Thumb paddles on a control handle must not be pressed when the handle brushes a rack or a person. A guard is wanted on each side face of the handle's head. Measured from the axis of the bar through the head, the face ends 52 mm up, and the paddles lie 64 mm up, running back to 42 or 62 mm behind the axis. Each face has two holes for 3.5 mm tapping screws, 45 mm up, one 20 mm behind the axis and one 26 mm in front. A knock of 100 N may hit the top edge from the side. The thumb must still reach the paddles' rear ends. 240 a year.

A flat cheek is enough against a broad surface, provided it stands higher than the paddles. I laser-cut it from 2 mm S235 and paint it yellow, so that the hand sees where the controls end.

Its top edge lies 74 mm above the bar, about 9 mm over the paddles, so a flat surface across the head meets the guard first, unless it tips more than about 14° toward the rear. Then it presses the 62 mm paddles, whose ends stand 25 mm out behind the guard for the thumb; anything narrow enough to pass between the two guards can press the 42 mm ones too. A stray press stays possible there, and the guard misses the brief, so no paddle, long or short, may start a dangerous movement by itself. The guard starts at 38 mm, which gives it 14 mm of overlap on the head's side to lean against. A 100 N knock acts 22 mm above the head: 2.2 N m over about 80 mm of plate, or some 40 MPa.

The rear edge slopes forward from 46 mm behind the axis to 28 mm at the top, and leaves the thumb a way in. All corners are rounded, since the hand rubs past them. The two 4 mm holes give the screws some play.

The part in CadQuery (millimetres):

```python
"""Thumb guard."""

import cadquery as cq

THUMB_GUARD_T, THUMB_GUARD_BOLTS = 2, [(-20, 45), (26, 45)]


def outline(*corners, thickness):
    """A plate through corners (x, y, radius)."""
    plate = cq.Workplane("XY").polyline([c[:2] for c in corners]).close().extrude(thickness)
    for x, y, radius in corners:
        corner = cq.selectors.NearestToPointSelector((x, y, thickness / 2))
        plate = plate.edges(corner).fillet(radius)
    return plate


guard = (
    outline(
        (36, 38, 3), (36, 74, 5), (-28, 74, 10), (-46, 54, 8), (-38, 38, 3),
        thickness=THUMB_GUARD_T,
    )
    .faces(">Z")
    .workplane(origin=(0, 0, 0))
    .pushPoints(THUMB_GUARD_BOLTS)
    .hole(4)
)

result = guard
```
